The underside of our vacuum pump has an open bay with a circuit board in it, 122 mm across. We need something to close it and to carry the feet.

The pump's base is round, 168 mm across, with two flat sides 74 mm from the axis; nothing should stick out past them. There are three M3 threads on a 132 mm circle, at 30, 150 and 270 degrees. Six screw pockets, 10 mm wide, open downward on a 136 mm circle and should be covered as far as possible. In the middle a 56 mm service cover reaches 1 mm below the base's underside. It must come out without disturbing this part.

Four rubber feet, 12 mm across and 3 mm high, will be bonded on. The pump weighs 6.5 kg. Air at up to 40 °C, indoors. 1,500 a year.

A flat disc with four holes does this job. At 1,500 a year laser cutting needs no tool, so I cut it from 2 mm 5052-H32 sheet.

The outside is 144 mm. That stays 2 mm inside the base's flat sides and covers all but the last millimetre of the screw pockets. A 57 mm hole in the middle lets the service cover pass with 0.5 mm all round, and the plate is thicker than the 1 mm by which that cover stands out.

The feet go on a 120 mm circle. There they lie across the edge of the 122 mm bay, so the pump's 64 N passes straight into the base's rim and hardly bends the plate.

Three 3.4 mm holes take low-headed M3 screws, whose heads are lower than the 3 mm feet and so stay off the bench.

The part in CadQuery (millimetres):

```python
"""Bottom plate."""

import cadquery as cq

M3_CLEAR = 3.4
PLATE_D = 144
PLATE_BORE = 57
PLATE_T = 2
PLATE_CIRCLE = 132
PLATE_ANGLE = 30

result = (
    cq.Workplane("XY")
    .circle(PLATE_D / 2)
    .circle(PLATE_BORE / 2)
    .polarArray(PLATE_CIRCLE / 2, PLATE_ANGLE, 360, 3)
    .circle(M3_CLEAR / 2)
    .extrude(PLATE_T)
)
```
